- Holds a balloon of coffee grounds in a robot gripper, hangs the gripper from the wrist, and leads vacuum (-85 kPa) to the grounds. Two a year.
- Datum: wrist mid-plane; depths go down, on one axis.
- Wrist: M8 thread from depth 16 up to 7. Above it, a smooth 6 mm bore from 4.8 to 1.5 takes a 4.2 × 1 O-ring.
- Gripper body: an M8 nut on a washer sits at 22.5 and draws the plug up, finger-tight. The web below it ends at 26.5 and has a 12.4 mm hole with flats 9.4 mm apart.
- Below the web, a conical throat widens from 19.2 mm at depth 26.5 to 27.8 mm at 38.
- The balloon's neck, 0.5 mm latex, lies in that throat and must seal without being twisted.
- A felt filter, 18 × 2 mm, keeps the grounds out.

One turned piece does three jobs in line: stem, clamp and air passage. Aluminium is light at the arm's tip and takes a clean M8 thread round the air bore.

The cone runs from 19.5 mm at depth 28 to 27 mm at 38, parallel to the throat. With the parts in place the gap is 0.4 mm along the radius and 0.37 mm square to the cone, so the 0.5 mm latex is pinched. The cone's top stays 1.5 mm below the web, so it seats on nothing but latex.

Tightening the nut would turn the plug and tear the neck. A 12 mm key with flats 9 mm apart therefore enters the web by 2.5 mm and holds it.

Above the thread a 5.8 mm nose carries the O-ring in a 4.4 mm groove. The air bore is 4 mm wide up to depth 16 and 2 mm above it, which leaves 1.2 mm of wall under the groove. The filter is glued into a recess in the foot. The two flats are milled after turning.

The model, in build123d:

```python
"""Gripper plug."""

import math
from build123d import *

EDGE = 0.5
WRIST_BOSS_Z = 16
CONE_TOP, CONE_TOP_D, CONE_FOOT, CONE_FOOT_D = 28, 19.5, 38, 27  # the nut, finger-tight, draws this cone into the gripper body's throat and pinches the balloon's neck
KEY_D = 12
KEY_FLATS = 9
KEY_H = 4
STEM_D = 8
STEM_BORE = 4
STEM_REACH = 7.5
NOSE_D, NOSE_L, NOSE_BORE, GROOVE_D, GROOVE_W, GROOVE_Z = 5.8, 6.5, 2, 4.4, 1.4, -3.5  # a 4.2 x 1 O-ring, squeezed by 18% in the wrist's reamed land
FILTER_D, FILTER_T = 18, 2


def polar(r, azimuth):
    return r * math.cos(math.radians(azimuth)), r * math.sin(math.radians(azimuth))


def drill(places, *sizes, tip=False):
    """Inside a BuildPart: a hole down each place's z, of sizes (diameter, depth) from the widest on; with tip, the last ends in the drill's point."""
    outline, top = [(0, 0)], 0
    for d, depth in sizes:
        outline += [(d / 2, -top), (d / 2, -depth)]
        top = depth
    hole = Solid.revolve(Plane.XZ * Face(Wire.make_polygon(outline + [(0, -top - 0.3 * d * tip)])), 360, Axis.Z)
    add([place * hole for place in places], mode=Mode.SUBTRACT)


FLIP = Rot(180, 0, 0)


def below(r, azimuth, z):
    return Pos(*polar(r, azimuth), -z) * FLIP


def turned(outline):
    """Inside a BuildPart: the outline of radii and heights, revolved about z."""
    with BuildSketch(Plane.XZ, mode=Mode.PRIVATE) as profile:
        Polygon(*outline, align=None)
    revolve(profile.sketch, axis=Axis.Z)


THREAD_END = STEM_REACH - WRIST_BOSS_Z
KEY_TOP = KEY_H - CONE_TOP
PLUG_FOOT = CONE_FOOT + 2
STEM_END, STEM_STEP = THREAD_END + NOSE_L, WRIST_BOSS_Z
STEM = [(NOSE_D / 2 - 0.3, STEM_END), (NOSE_D / 2, STEM_END - 0.3), (NOSE_D / 2, THREAD_END), (STEM_D / 2 - 0.8, THREAD_END), (STEM_D / 2, THREAD_END - 0.8), (STEM_D / 2, KEY_TOP)]
KEY = [(KEY_D / 2 - EDGE, KEY_TOP), (KEY_D / 2, KEY_TOP - EDGE), (KEY_D / 2, -CONE_TOP)]
GRIPPER_PLUG = [*STEM, *KEY, (CONE_TOP_D / 2, -CONE_TOP), (CONE_FOOT_D / 2, -CONE_FOOT), (CONE_FOOT_D / 2, 1 - PLUG_FOOT), (CONE_FOOT_D / 2 - 1, -PLUG_FOOT)]

with BuildPart() as plug:
    turned([(0, STEM_END), *GRIPPER_PLUG, (0, -PLUG_FOOT)])
    with BuildSketch(Plane.XY.offset(GROOVE_Z)):
        Circle(NOSE_D)
        Circle(GROOVE_D / 2, mode=Mode.SUBTRACT)
    extrude(amount=GROOVE_W / 2, both=True, mode=Mode.SUBTRACT)
    with BuildSketch(Plane.XY.offset(KEY_TOP)):
        Circle(KEY_D)
        Rectangle(2 * KEY_D, KEY_FLATS, mode=Mode.SUBTRACT)
    extrude(amount=-KEY_H, mode=Mode.SUBTRACT)
    drill([below(0, 0, PLUG_FOOT)], (FILTER_D, FILTER_T), (STEM_BORE, PLUG_FOOT - STEM_STEP), tip=True)
    Hole(NOSE_BORE / 2)

result = plug.part
```
